- Braces the upright side plate of a crawler mower against the track beam that sticks out from its foot.
- Datum: the corner where the plate's outer face meets the level of the beam's top. The beam is 134 mm wide and folded from 5 mm sheet. Its edge along the plate is rounded to 10 mm, so its flat top starts 10 mm out; the seam between plate and beam runs in that hollow.
- Behind the plate a frame rail runs lengthwise, from 135 to 185 mm above the beam. Inside the beam an 8 mm cross web stands directly below this part.
- The track's top run passes overhead. Stay under 195 mm high, and under 175 mm anywhere more than 50 mm from the plate.
- Worst load: all 230 kg on one track, whose middle is 90 mm outside the plate. That is 203 N m; a second brace further forward shares it.
- Mud, stones and wet. 1,000 a year.

The track tries to fold the beam up against the side plate, so the brace should be deep at the foot and can fade toward the top. A laser-cut triangle of S235 does that, welded along both straight edges.

It is 185 mm high, which brings its tip to the top of the rail behind the plate. There the rail backs the plate against its push. Its foot is 62 mm wide, and it is 8 mm thick to stand in line with the web inside the beam.

The foot's first 10 mm bridge the beam's rounded edge, so 52 mm of it lie on the beam. The seam in the hollow below must not stand above the beam's top there, or the brace will not sit down.

If this brace took the whole 203 N m, the foot would see 203,000 ÷ (8 × 52² ÷ 6) = 56 MPa, about a quarter of what S235 yields at. Higher up the moment falls, and the side plate helps through the weld. The sloping edge ends in blunt lands, 4 mm at the foot and 5 mm at the top less a 2 mm corner radius, which leave metal to weld to. It also keeps well under the track.

The model, in OpenSCAD:

```openscad
// Rear gusset.

$fn = 96;

THICK = 8;
RAIL_TOP = 345;
BEAM_TOP = 160;
GUSSET_FOOT = 62;
GUSSET_TOE = 4;
GUSSET_TIP = 5;
TIP_R = 2;

high = RAIL_TOP - BEAM_TOP;

// The tip's rounding runs from the sloping side to the top.
turn = atan2(high - GUSSET_TOE, GUSSET_FOOT - GUSSET_TIP);
tip_centre = [GUSSET_TIP - TIP_R * tan(turn / 2), high - TIP_R];
steps = 24;
tip = [for (i = [0:steps])
    let (a = 90 - turn + turn * i / steps)
    tip_centre + TIP_R * [cos(a), sin(a)]];

// A plate about its middle plane.
module flat(t) {
    linear_extrude(height = t, center = true)
        children();
}

flat(THICK)
    polygon(concat(
        [[0, 0], [GUSSET_FOOT, 0], [GUSSET_FOOT, GUSSET_TOE]],
        tip,
        [[0, high]]
    ));
```
